The top of a drone motor's spinning bell joins the magnet ring, the shaft and the propeller, passing 4.6 N m and 145 N of lift at 4,600 rpm; it works under falling spray, and the coils below it need a flow of air. Measured up from the top face of the upper bearing (12 mm bore), the steel ring, 86 mm in bore and 89 mm outside, ends at 2 mm, with its magnets stopping 4 mm below that edge; the coils reach 1 mm up, between radii of 28.8 and 39 mm. The head of the 12 mm shaft seats at 11 mm, level with the propeller's plate, which has eight M3 screws at (±20, ±9) and (±9.5, ±9) mm; 18,000 are made a year.

Spray falls from above, so the crown is closed, and the air has to leave at the side. Sixteen radial vanes join the 3 mm crown to its rim. They carry the torque, and as they turn they drive air out through the 4 mm high windows between them, drawing more up past the coils. They end 1.5 mm above the windings.

So many thin vanes call for die-casting, in A380. The surfaces that decide how true the rotor runs are then cut in one chucking: a spigot of 86.06 mm pressed 3.5 mm into the ring, short of the magnets; the face on the bearing's inner ring; and an 11.97 mm bore pressed onto the shaft. The shaft's head lies on top, so the lift pulls against the head and not on the press fit.

Eight bosses under the crown deepen the M3 threads for the propeller. They stay inside the coils' inner edge.

The part in build123d (millimetres):

```python
"""Rotor cap. A closed crown that sheds the spray, joined to its rim by the vanes of a radial fan. The upper bearing's top face is at z = 34."""

import math
from build123d import *

CAST_DRAFT = 3
MOTOR_D = 89
STATOR_Z = 12
STATOR_HIGH = 20
BEARING_BORE = 12
BEARING_W = 6
BEARING_Z = (3, 28)
YOKE_BORE = 86
YOKE_Z = 9
YOKE_HIGH = 27
CAP_TOP, CROWN_D, CROWN_T, RIM_BORE, RIM_T = 45, 79, 3, 81, 2
VANES, VANE_FROM, VANE_T, VANE_HIGH = 16, 20, 2.6, 5.5  # they draw 3 litres of air a second in under the yoke, past the coils and out under the crown
HUB_SCREWS = [(x, y) for x in (-20, 20) for y in (-9, 9)]
CENTRE_SCREWS = [(x, y) for x in (-9.5, 9.5) for y in (-9, 9)]
Z = Vector(0, 0, 1)
CUT = Mode.SUBTRACT


def tan(degrees):
    return math.tan(math.radians(degrees))


def level(z):
    return Plane.XY.offset(z)


def outline(points, plane=Plane.XY, radius=0):
    """Sketch: a polygon with rounded corners."""
    points = [tuple(p)[:2] for p in points]
    if sum(a[0] * b[1] - a[1] * b[0] for a, b in zip(points, points[1:] + points[:1])) < 0:
        points.reverse()
    with BuildSketch(plane) as sketch:
        Polygon(*points, align=None)
        if radius:
            fillet(sketch.vertices(), radius)
    return sketch.sketch


def oblong(x0, x1, y0, y1, plane=Plane.XY, radius=0):
    return outline([(x0, y0), (x1, y0), (x1, y1), (x0, y1)], plane, radius)


def cone(d, at, length, axis=Z, draft=0):
    """A round that narrows by draft along its axis."""
    plane = Plane(at, z_dir=axis)
    return Solid.make_cone(d / 2, d / 2 - length * tan(draft), length, plane) if draft else Solid.make_cylinder(d / 2, length, plane)


def peg(d, places, length, axis=Z, draft=0, mode=Mode.ADD):
    """Feature: a round boss at one place, or at each of a list."""
    add([cone(d, at, length, axis, draft) for at in (places if isinstance(places, list) else [places])], mode=mode)


def hole(d, places, length, axis=Z, draft=0):
    peg(d, places, length, axis, draft, CUT)


def turned(profile, at=(0, 0, 0), axis=Z, mode=Mode.ADD, radius=0):
    """Feature: a profile of (diameter, height) revolved about an axis."""
    across = Plane(at, z_dir=axis).x_dir
    revolve(outline([(d / 2, h) for d, h in profile], Plane(at, across, across.cross(Vector(axis))), radius), Axis(at, axis), mode=mode)


def prism(sketch, height, draft=0):
    """A sketch drawn along its normal, or against it, narrowing by draft."""
    face = sketch.faces()[0]
    if not draft:
        return Solid.extrude(face, face.normal_at() * height)
    plane = Plane(face.center(), z_dir=face.normal_at())
    with BuildPart() as part:
        extrude(plane.to_local_coords(face), abs(height), taper=draft)
    solid = part.solid()
    return plane.location * (solid if solid.center().Z * height > 0 else solid.mirror(Plane.XY))


YOKE_TOP = YOKE_Z + YOKE_HIGH
POST_END = BEARING_Z[1] + BEARING_W
RIM_TOP, CROWN_Z = YOKE_TOP + RIM_T, CAP_TOP - CROWN_T


def under_crown():
    """The room inside the rotor cap's rim, up to the crown's edge."""
    with BuildPart() as room:
        turned([(0, STATOR_Z), (RIM_BORE + 2, STATOR_Z), (RIM_BORE + 2, RIM_TOP - 1), (RIM_BORE, RIM_TOP), (CROWN_D, CROWN_Z), (CROWN_D - 4, CROWN_Z + 1), (0, CROWN_Z + 1)])
    return room.solid()


stock = 0

spigot, fit = STATOR_Z + STATOR_HIGH + 0.5, YOKE_BORE + 0.06
vane = prism(oblong(VANE_FROM, YOKE_BORE / 2, -VANE_T / 2, VANE_T / 2, level(CROWN_Z), 1), -VANE_HIGH, 4) & under_crown()
tip = prism(oblong(VANE_FROM, MOTOR_D, -VANE_T, VANE_T, level(RIM_TOP)), CAP_TOP - RIM_TOP, 4) & cone(MOTOR_D - 2, (0, 0, RIM_TOP), CAP_TOP - RIM_TOP - 1, draft=35)
with BuildPart() as part:
    turned([(0, POST_END - stock), (15.4, POST_END - stock), (15.6, POST_END + 1), (20.4, POST_END + 1.5), (21.2, CROWN_Z - 1), (23, CROWN_Z),
            (CROWN_D, CROWN_Z), (CROWN_D - 0.4, CAP_TOP - 0.8), (CROWN_D - 2, CAP_TOP), (0, CAP_TOP)])
    add([each.rotate(Axis.Z, 360 * k / VANES) for each in (vane, tip - under_crown()) for k in range(VANES)])
    turned([(RIM_BORE, RIM_TOP), (RIM_BORE + 0.8, spigot), (fit + 2 * stock, spigot), (fit + 2.6 * stock, YOKE_TOP - stock), (MOTOR_D + 1.2 * stock, YOKE_TOP - stock), (MOTOR_D - 1.6, RIM_TOP)])
    peg(8, [(x, y, CROWN_Z) for x, y in HUB_SCREWS + CENTRE_SCREWS], 6, -Z, 4)
    if stock:
        hole(BEARING_BORE - 3 * stock, (0, 0, POST_END - stock), CAP_TOP, draft=CAST_DRAFT)
    else:
        hole(BEARING_BORE - 0.03, (0, 0, POST_END), CAP_TOP)
        hole(3, [(x, y, POST_END) for x, y in HUB_SCREWS + CENTRE_SCREWS], CAP_TOP)

result = part.part
```
